A linear drive's rod has to carry a ball joint with a different thread, in a neck for animatronic heads. Distances run along the rod from its end face.

- Rod: 9 mm in diameter, threaded M8 inside, 11 mm deep.
- Ball joint: shank 10 mm in diameter, end face 4.2 mm from the rod's end, threaded M5 inside, 8 mm deep.
- The joint's open side must face its stud. It must therefore lock at any angle about the rod, within 5°, without loosening the connection to the rod.
- Force: 50 N push and pull, reversing.
- Nothing between rod and joint may be wider than the joint's shank.
- Dry indoor air, in view. Two per neck, 200 a year.

The two threads must tighten independently, so the part has its own drive: a 2.5 mm hexagon socket, 2.5 mm deep, in the M5 end. A key seats the 9 mm flange on the rod first. The ball joint is then screwed on, turned to its angle and locked by a thin M5 nut against its end face.

The 4.2 mm between rod and joint is used up by a 0.8 mm flange, a 0.9 mm gap and the 2.5 mm nut. The nut is 8 mm across flats, so it stays within the shank. The M5 end is 9.4 mm long and leaves 6 mm engaged in the joint; the M8 end is 10 mm, just short of the rod's thread.

At the relief of the M5 thread the core is 3.8 mm, so 50 N gives 4.4 MPa. Free-cutting steel turns and broaches easily, and blackening protects it indoors without building up on the threads.

The model, in build123d:

```python
"""Rod adapter. z = 0 bears on the rod's end."""

from build123d import *

PITCH = {2.5: 0.45, 3: 0.5, 4: 0.7, 5: 0.8, 6: 1.0, 8: 1.25}  # metric coarse threads
SET_KEY = 2.5  # hexagon socket in an M5 thread's end, as ISO 4026
SOCKET_DEPTH, CHIP_ROOM, PILOT_OVER = 2.5, 0.7, 0.1  # broached hexagon sockets and their pilot holes
RELIEF = {5: 1.3, 6: 1.5, 8: 2}  # lengths of the thread reliefs
CUP_M = 5
FLANGE_D = 9
FLANGE_T = 0.8
LOCK_GAP = 0.9
LOCK_H = 2.5
ROD_M, ADAPTER_DOWN, CUP_ENGAGED = 8, 10, 6  # M8 end of the actuator's rod
ADAPTER_UP = LOCK_GAP + LOCK_H + CUP_ENGAGED
DOWN = (Align.CENTER, Align.CENTER, Align.MAX)


def thread_root(m):
    """Radius of a thread's relief."""
    return m / 2 - 0.75 * PITCH[m]


def thread_end(m, length, start=0.0):
    """(radius, z) corners from a shoulder at start along a threaded end with its relief."""
    root = thread_root(m)
    return [(r, start + z) for r, z in ((root, 0), (root, RELIEF[m]), (m / 2, RELIEF[m]), (m / 2, length - m / 2 + root), (root, length), (0, length))]


def downward(corners):
    return [(r, -z) for r, z in corners[::-1]]


def key_socket(af):
    """The room of a broached hexagon socket whose mouth lies at z = 0."""
    with BuildPart() as room:
        with BuildSketch():
            RegularPolygon(af / 2, 6, major_radius=False)
        extrude(amount=-SOCKET_DEPTH)
        Cylinder((af + PILOT_OVER) / 2, SOCKET_DEPTH + CHIP_ROOM, align=DOWN)
    return room.part


with BuildPart() as adapter:
    with BuildSketch(Plane.XZ):
        Polygon(*downward(thread_end(ROD_M, ADAPTER_DOWN)), (FLANGE_D / 2, 0), (FLANGE_D / 2, FLANGE_T), *thread_end(CUP_M, ADAPTER_UP, FLANGE_T), align=None)
    revolve(axis=Axis.Z)
    with Locations((0, 0, FLANGE_T + ADAPTER_UP)):
        add(key_socket(SET_KEY), mode=Mode.SUBTRACT)

result = adapter.part
```
